A lift carriage gets its power through an energy chain that hangs in a loop beside it. One end bracket of this chain needs a support that travels with the carriage.

Put the datum at the middle of the bracket, y to the rear, z up. The bracket is 50 wide in y and 45 high, with two screw holes for M6, 28 mm apart in y. It sits against an upright face that looks sideways. The nearest structure is a carriage tube whose front face is at y = 139, between z = -43 and 37. A fixed sheet passes in front, so stay behind y = -55.

Chain and cable weigh about 3 kg. Allow 100 N in any direction for a snag. The lift makes long strokes all day, indoors. One per machine, 30 a year.

The support has to bridge 139 mm and offer a flat face turned sideways. A straight plate set on edge does both with no bend, so I laser-cut a strip of S235 and weld its end to the tube.

It is 50 high, which covers the bracket's 45 and lands fully on the tube's front face. It runs from y = -25 to 139, a length of 164 mm, so the front edge stays 30 mm inside the limit.

Upright on its edge, it barely notices the chain's weight. A sideways snag matters more: 100 N at 139 mm is 14 N m across the plate, and with 6 mm that makes 46 MPa. The same 6 mm gives six turns of M6 thread, so the bracket's two screws go straight into the plate and no nut is needed behind it.

The part in FreeCAD (millimetres):

```python
"""Carrier arm, drawn lying flat: x is the brief's y (to the rear) and y is its z (up). The bracket sits on the face z = 0, centred on the origin."""

import FreeCAD as App
import Part
from FreeCAD import Vector

Z = Vector(0, 0, 1)
POST_Y = 1465
CARRIER_Y = POST_Y - 14
CARRIER_END = (50, 45, 26)
CARRIER_SCREWS = (-14, 14)
CARRIER_PLATE = 6
CROSS_TUBE, CROSS_TUBES = (80, 80, 5), [(165, 100), (165, -140), (500, -140)]
ANCHOR_FACE = CROSS_TUBES[0][0] - CROSS_TUBE[0] / 2


def drill(shape, d, points, way, deep):
    """Holes that go through; one of a thread's diameter is tapped."""
    return shape.cut([Part.makeCylinder(d / 2, deep, Vector(*p), way) for p in points])


back = POST_Y + ANCHOR_FACE - CARRIER_Y
top = CARRIER_END[0] / 2

plate = Part.makeBox(back + CARRIER_END[0] / 2, 2 * top, CARRIER_PLATE,
                     Vector(-CARRIER_END[0] / 2, -top, -CARRIER_PLATE))
corners = [e for e in plate.Edges if e.BoundBox.ZLength > CARRIER_PLATE / 2]
plate = plate.makeFillet(2, corners)
plate = drill(plate, 6, [(x, 0, 0) for x in CARRIER_SCREWS], Z * -1, CARRIER_PLATE)

result = plate
Part.show(result)
```
